The rotor core of a ten-pole servo motor is built from sheets on a 16.015 shaft. Please design the sheet. A motor takes 120, so we need 4.8 million a year.

The core is 42 mm long, in two halves. Each half carries ten flat-backed magnets, 8.2 mm wide, with their backs 13.75 mm from the axis. The magnets of one half must sit 3 degrees round from those of the other, to cancel cogging. The shaft has a single straight slot, 4 mm wide, with its floor 6.9 mm from the axis. Peak torque is 4.5 Nm and top speed 6000 rpm. The core carries the magnets' return flux, with ripple from the stator's teeth. Low inertia is welcome.

At 4.8 million a year the sheet has to come from one progressive die, so I want a single shape for both halves. The ring of magnet seats is turned 1.5 degrees out of symmetry with the tab's centreline. Flip one half over and its magnets stand 3 degrees from the other's.

The material is 0.35 mm M270-35A, whose thin sheets hold down eddy currents from the tooth ripple. Bonding varnish on the strip bakes each half into a pack.

Each seat is a flat 8.3 wide, with ribs 0.6 high between seats to place the magnets. The bore is 16.0, a light press on the shaft. A tab 3.9 wide runs in the shaft's slot as a backup; if it took all the torque, each sheet would carry 4.5 / 0.0075 / 120 = 5 N. Five holes of 2.5 on a 22 circle take out some weight and leave 1.5 of steel under the seats.

The part in FreeCAD (millimetres):

```python
"""Rotor lamination. Sixty are bonded into a pack. The tab backs up the light press fit. The rear pack is turned over, which gives the skew."""

from math import cos, radians, sin, sqrt

import FreeCAD as App
import Part
from FreeCAD import Vector

CORE_BORE = 16
TAB_SLOT_W, TAB_FLOOR = 4, 6.9  # slot for the tabs of the rotor sheets
SHEET = 0.35
POLES = 10
SKEW = 3
SEAT_U, RIB_H, MAGNET_W = 13.75, 0.6, 8.2
VENT_D = 2.5
VENT_PCD = 22


def polar(r, angle):
    return r * cos(radians(angle)), r * sin(radians(angle))


def spun(x, y, angle):
    c, s = polar(1, angle)
    return x * c - y * s, x * s + y * c


def pole_angle(k, row=0):
    return 360 / POLES * k + (row - 0.5) * SKEW


def rotor_points():
    """Ten flat magnet seats with a rib between each two."""
    v = MAGNET_W / 2 + 0.05
    return [spun(u, w, pole_angle(k)) for k in range(POLES) for u, w in ((SEAT_U + RIB_H, -v), (SEAT_U, -v), (SEAT_U, v), (SEAT_U + RIB_H, v))]


def bore_wire():
    """Bore outline with the tab standing into it, tab corners rounded."""
    r = CORE_BORE / 2
    x = (TAB_SLOT_W - 0.1) / 2
    y = TAB_FLOOR + 0.15
    root = sqrt(r**2 - x**2)
    f = 0.2
    m = f * (1 - sqrt(0.5))
    return Part.Wire([
        Part.Arc(Vector(x, root, 0), Vector(0, -r, 0), Vector(-x, root, 0)).toShape(),
        Part.LineSegment(Vector(-x, root, 0), Vector(-x, y + f, 0)).toShape(),
        Part.Arc(Vector(-x, y + f, 0), Vector(-x + m, y + m, 0), Vector(-x + f, y, 0)).toShape(),
        Part.LineSegment(Vector(-x + f, y, 0), Vector(x - f, y, 0)).toShape(),
        Part.Arc(Vector(x - f, y, 0), Vector(x - m, y + m, 0), Vector(x, y + f, 0)).toShape(),
        Part.LineSegment(Vector(x, y + f, 0), Vector(x, root, 0)).toShape(),
    ])


VENTS = [polar(VENT_PCD / 2, pole_angle(2 * k)) for k in range(POLES // 2)]

points = [Vector(x, y, 0) for x, y in rotor_points()]
sheet = Part.Face(Part.makePolygon(points + points[:1])).extrude(Vector(0, 0, SHEET))

bore = Part.Face(bore_wire()).extrude(Vector(0, 0, SHEET))
vents = [Part.makeCylinder(VENT_D / 2, SHEET, Vector(x, y, 0)) for x, y in VENTS]

result = sheet.cut([bore] + vents)
Part.show(result)
```
